The upper hull of a tracked carrier is an open frame of 30 x 30 mm tube with 2 mm walls. One long side needs closing. The frame there is 946 mm long and 155 mm high over the tubes, and the upper and lower tubes can be drilled where you like. Panels on the front and rear faces lap the ends, so nothing may stand out past the 946 mm.

Below the frame a muddy track runs 21 mm away; stay clear of it. Behind the panel are lift pins that a fitter must reach now and then, with hand tools and from outside. The panel carries no load beyond knocks, spray and thrown stones. Make 240 a year, at low cost.

The frame is already stiff, so this only has to be a skin: a flat sheet of mild steel, 2 mm thick, laser-cut and painted. With no folds it needs no press brake, and nothing hangs down towards the track.

It covers the frame exactly, 946 x 155 mm, and leaves the ends free for the neighbouring panels to lap.

Ten 5.5 mm holes take 4.8 mm tapping screws, which hold in the 2 mm tube wall without nuts behind it. The two rows are 125 mm apart, on the centre lines of the tubes. The columns stand at 0, 225 and 458 mm each way from the middle. No free edge is then longer than 233 mm between screws, and a fitter can take the panel off with a screwdriver. The corners are broken with a 1 mm radius.

CAD program (CadQuery, mm):

```python
"""Side panel."""

import cadquery as cq

BODY_L = 950
PANEL_T = 2
HULL_SEAM = 325
HULL_RIM = 480
RAIL = 30
FRAME_Y = BODY_L / 2 - PANEL_T
SIDE_SCREWS = (-FRAME_Y + RAIL / 2, -225, 0, 225, FRAME_Y - RAIL / 2)
SCREW_HOLE = 5.5
SIDES = (-1, 1)


def panel_holes(columns, height):
    return [(x, way * (height - RAIL) / 2) for x in columns for way in SIDES]


UPPER_H = HULL_RIM - HULL_SEAM
w = 2 * FRAME_Y
h = UPPER_H
t = PANEL_T
holes = panel_holes(SIDE_SCREWS, UPPER_H)
d = SCREW_HOLE
r = 1

result = (
    cq.Workplane("XY")
    .rect(w, h)
    .extrude(t)
    .edges("|Z")
    .fillet(r)
    .faces(">Z")
    .workplane(origin=(0, 0, t))
    .pushPoints(holes)
    .hole(d)
)
```
